The outer half of a toy rover's right gearbox carries seven 2 mm gear pins, 14 long, and two axles' outer bushes, 8 across, from z 14 to 18; 30,000 a year. From the centre pin (x forward, y up) and the joint (z outward), 21 mm gears turn at x 0, ±14.5 and ±34.5 and at (0, 13), 25 mm ones on the axles at ±56.5, a 17 mm one at (−12.6, 16.4) and the motor's pinion at (−22.7, 20); the upper three end at z 8.5, the others' hubs at 12, rims at 13.5. The cover brings 2.8 by 8 mm dowels at (±44.5, −11.8) and 2.6 mm screws at (±44.5, 11.8) and (±24.5, −11.8), the tub a screw post at (0, −12.5, 20) and, in its side wall from z 17 to 19, 11.5 mm notches for the axles' bearings, a 1.4 mm lead needs holding at y 29.5, z 9.8, and loads reach 64 N a bush, 55 N a pin.

Every gear centre depends on this half, so pin holes and bush seats belong in one moulding. ABS shrinks little and evenly, and injection moulding forms them all at once.

The chamber follows the train, with 1.6 mm walls and a 1.8 mm floor. Pins press into 1.98 mm holes. The lower five sit 3.8 mm deep and the upper two 4.4 mm, in bosses that stop 0.2 mm short of the gears' hubs. Small bosses outside give the lower five holes a floor.

Each bush sits in a 7.94 mm seat behind a lip. The first 1.1 mm is a tapered lead-in, so at 64 N the other 2.9 mm see 64 / (8 × 2.9) = 2.8 N/mm².

The dowels enter slots that point at the centre pin, so the halves close even if they shrink unequally. A post opposite the pinion, 0.8 mm away, keeps it from creeping off its shaft. A ribbed lug with an open slot takes the tub's screw and holds the wheel side down. Two clips with 1.3 mm gaps grip the lead.

CAD program (CadQuery, mm):

```python
"""Gear case right. x forward, y up from the ground, z outward from the rover's middle: the centre pin is at (0, 38.5), the joint at z 35.2."""

import math
import cadquery as cq

TYRE_D = 77
WHEELBASE = 113
AXLE_X, AXLE_Z = WHEELBASE / 2, TYRE_D / 2
FINE_DRAFT = 0.6
COVE = 0.8
SIDE_Y = 54.5
PILOT = 2.1
CLEAR = 2.9
BOSS = 5.4
SEAT_T = 2
LEAD_IN = 0.3  # on the pins' holes and the dowels' slots
MODULE = 0.5
PINION = 10
FIRST = (33, 12)
SECOND = (40, 12)
CENTRE = (40, 18)
IDLER = 40
FIRST_WAY = 165
MOTOR_WAY = 160
CASE_Z = 35.2
CASE_FLOOR = 49.2
CASE_BACK = 51
CASE_WALL = 1.6
CHAMBER_R, HUMP, HUMP_R = 13.3, (-27.5, 11.2, 36, 64.4), 8
MIDDLE_ROW = 40.2
OUTER_ROW = 44.2
FACE = 3.5
WIDE_FACE = 4.5
END_PLAY = 0.2
PIN_D = 2
PIN_BOSS = 4.4
PIN_SEAT = 3.8
PIN_TIGHT = 0.02
HUB_SUNK = 1.5
DOWEL_D = 2.8
DEEP_SEAT = 4.4
SLOT_PLAY = 0.2  # each way along the slots that take the dowels
CASE_SCREWS = [(44.5, 11.8), (-44.5, 11.8), (24.5, -11.8), (-24.5, -11.8)]
CASE_DOWELS = [(44.5, -11.8), (-44.5, -11.8)]
LUG_Y, LUG_Z, LUG_END, LUG_W, LUG_RIB = 55.2, 26, 59, 11, (1.3, 9)
CLIPS, CLIP_AT, CLIP_GAP = (-17, -8), (45, 68), 1.3
BUSH_BORE, BUSH_D, BUSH_L, BUSH_BOSS = 4, 8, 4, 11.2


def slope(angle):
    return math.tan(math.radians(angle))


def polar(start, reach, angle):
    return start[0] + reach * math.cos(math.radians(angle)), start[1] + reach * math.sin(math.radians(angle))


def span(a, b, module=MODULE):
    return module * (a + b) / 2


CENTRE_AT = (0, AXLE_Z)
SECOND_AT = polar(CENTRE_AT, span(CENTRE[0], SECOND[1]), 90)
FIRST_AT = polar(SECOND_AT, span(SECOND[0], FIRST[1]), FIRST_WAY)
MOTOR_AT = polar(FIRST_AT, span(FIRST[0], PINION), MOTOR_WAY)
NEAR_IDLER = span(CENTRE[1], IDLER)
FAR_IDLER = NEAR_IDLER + span(IDLER, IDLER)
IDLERS_AT = [(x, AXLE_Z) for x in (-FAR_IDLER, -NEAR_IDLER, NEAR_IDLER, FAR_IDLER)]
AXLES_AT = [(-AXLE_X, AXLE_Z), (AXLE_X, AXLE_Z)]
NEAR_BOSS, FAR_BOSS = MIDDLE_ROW + FACE + END_PLAY, OUTER_ROW + WIDE_FACE - HUB_SUNK + END_PLAY  # the case's thrust faces
PIN_ROWS = [([FIRST_AT, SECOND_AT], NEAR_BOSS, DEEP_SEAT), ([CENTRE_AT, *IDLERS_AT], FAR_BOSS, PIN_SEAT)]
CASE_SCREWS_AT, CASE_DOWELS_AT = ([(x, AXLE_Z + v) for x, v in spots] for spots in (CASE_SCREWS, CASE_DOWELS))


def posts(spots, d, root, tip, draft=FINE_DRAFT):
    """Bosses or cored holes along z: d across at the tip, wider by their draft at the root."""
    high = abs(tip - root)
    start, way = cq.Vector(0, 0, root), cq.Vector(0, 0, tip - root)
    if draft:
        post = cq.Solid.makeCone(d / 2 + high * slope(draft), d / 2, high, start, way)
    else:
        post = cq.Solid.makeCylinder(d / 2, high, start, way)
    return cq.Workplane("XY").pushPoints(spots).eachpoint(lambda at: post.moved(at))


def holes(spots, d, start, end):
    return posts(spots, d, start, end, 0)


def pilots(spots, d, mouth, floor):
    """Holes for thread-forming screws, d across at the mouth and drafted."""
    return posts(spots, d - 2 * abs(floor - mouth) * slope(FINE_DRAFT), mouth, floor)


def lead_ins(spots, d, mouth, way, size=LEAD_IN):
    """Chamfers at the mouths of holes that run from there along way."""
    return posts(spots, d, mouth, mouth + way * size, 45)


def block(x0, x1, y0, y1, root, tip, corner=0, draft=FINE_DRAFT):
    """A rib, pad or pocket along z: the sizes hold at its tip, and it is wider by its draft at the root."""
    grow = abs(tip - root) * slope(draft)
    base = cq.Sketch().rect(abs(x1 - x0) + 2 * grow, abs(y1 - y0) + 2 * grow)
    if corner:
        base = base.vertices().fillet(corner + grow).reset()
    plane = cq.Plane(origin=((x0 + x1) / 2, (y0 + y1) / 2, root), xDir=(1, 0, 0), normal=(0, 0, tip - root))
    return cq.Workplane(plane).placeSketch(base).extrude(abs(tip - root), taper=draft)


def chamber(grow, root, tip):
    """The outline round the gear train, drafted from root to tip."""
    r = CHAMBER_R + grow
    train = block(-AXLE_X - r, AXLE_X + r, AXLE_Z - r, AXLE_Z + r, root, tip, r - 0.05)
    return train.union(block(HUMP[0] - grow, HUMP[1] + grow, HUMP[2], HUMP[3] + grow, root, tip, HUMP_R + grow))


def slots(spots, d, root, tip, draft=FINE_DRAFT):
    """Cored slots, d wide at the tip. They point at the centre gear's pin, so case and cover may shrink unequally and still close."""
    high = tip - root
    wide = d + 2 * high * slope(draft)
    cores = cq.Workplane("XY")
    for x, y in spots:
        plane = cq.Plane(origin=(x, y, root), xDir=(x - CENTRE_AT[0], y - CENTRE_AT[1], 0), normal=(0, 0, 1))
        cores = cores.add(cq.Workplane(plane).slot2D(2 * SLOT_PLAY + wide, wide).extrude(high, taper=draft))
    return cores


def make_gear_case_right():
    case = chamber(CASE_WALL, CASE_Z, CASE_BACK).faces(">Z").edges().fillet(COVE + CASE_WALL)
    case = case.cut(chamber(0, CASE_Z, CASE_FLOOR))
    case = case.faces("|Z").faces(">Z[-2]").edges().fillet(COVE)
    case = case.union(posts(CASE_SCREWS_AT + CASE_DOWELS_AT, BOSS - 0.2, CASE_FLOOR, CASE_Z))
    case = case.cut(pilots(CASE_SCREWS_AT, PILOT, CASE_Z, CASE_FLOOR))
    case = case.cut(slots(CASE_DOWELS_AT, DOWEL_D + 0.08 - 2 * (CASE_FLOOR - CASE_Z) * slope(FINE_DRAFT), CASE_Z, CASE_FLOOR))
    case = case.cut(slots(CASE_DOWELS_AT, DOWEL_D + 0.06, CASE_Z, CASE_Z + LEAD_IN, 45))
    for spots, boss, _ in PIN_ROWS:
        case = case.union(posts(spots, PIN_BOSS, CASE_FLOOR, boss))
    case = case.union(posts([MOTOR_AT], PIN_BOSS - 1.4, CASE_FLOOR, MIDDLE_ROW + FACE + 0.8))  # keeps the pinion from creeping off its shaft
    case = case.union(posts([CENTRE_AT, *IDLERS_AT], PIN_BOSS + 0.6, CASE_BACK, CASE_BACK + 1))
    case = case.union(block(-LUG_W / 2, LUG_W / 2, LUG_Z + 0.06, LUG_Z + 0.06 + SEAT_T, CASE_BACK - COVE, LUG_END))  # the lug, which holds the wheels' side down
    for s in (-1, 1):
        case = case.union(block(s * (LUG_W / 2 - LUG_RIB[0]), s * LUG_W / 2, LUG_Z + 0.06, LUG_Z + LUG_RIB[1], CASE_BACK - COVE, LUG_END))
    case = case.cut(block(-CLEAR / 2, CLEAR / 2, LUG_Z - 1, LUG_Z + SEAT_T + 1, LUG_END, LUG_Y - CLEAR / 2))
    out, up = CLIP_AT
    for x in CLIPS:  # they grip the lead
        case = case.union(block(x - 0.7, x + 0.7, HUMP[3] + 0.8, up + 2.3, CASE_Z, out + 2.5))
        case = case.cut(block(x - 2, x + 2, up - CLIP_GAP / 2, up + CLIP_GAP / 2, out + 2.5, out - 0.8))
    for spots, boss, seat in PIN_ROWS:
        case = case.cut(holes(spots, PIN_D - PIN_TIGHT, CASE_Z, boss + seat))
        case = case.cut(lead_ins(spots, PIN_D - PIN_TIGHT, boss, 1))
    case = case.union(posts(AXLES_AT, BUSH_BOSS - 0.1, CASE_BACK, SIDE_Y))
    case = (
        case.edges("%CIRCLE")
        .filter(lambda e: abs(e.Center().z - CASE_BACK) < 0.01 and abs(e.radius() - BUSH_BOSS / 2) < 0.1)
        .fillet(COVE)
    )
    case = case.cut(holes(AXLES_AT, BUSH_D - 0.06, CASE_FLOOR, CASE_FLOOR + BUSH_L))
    case = case.cut(posts(AXLES_AT, BUSH_D - 0.06, CASE_FLOOR, CASE_FLOOR + 1.1, 10))  # lead-in
    return case.cut(holes(AXLES_AT, BUSH_BORE + 1, CASE_FLOOR, SIDE_Y))


result = make_gear_case_right()
```
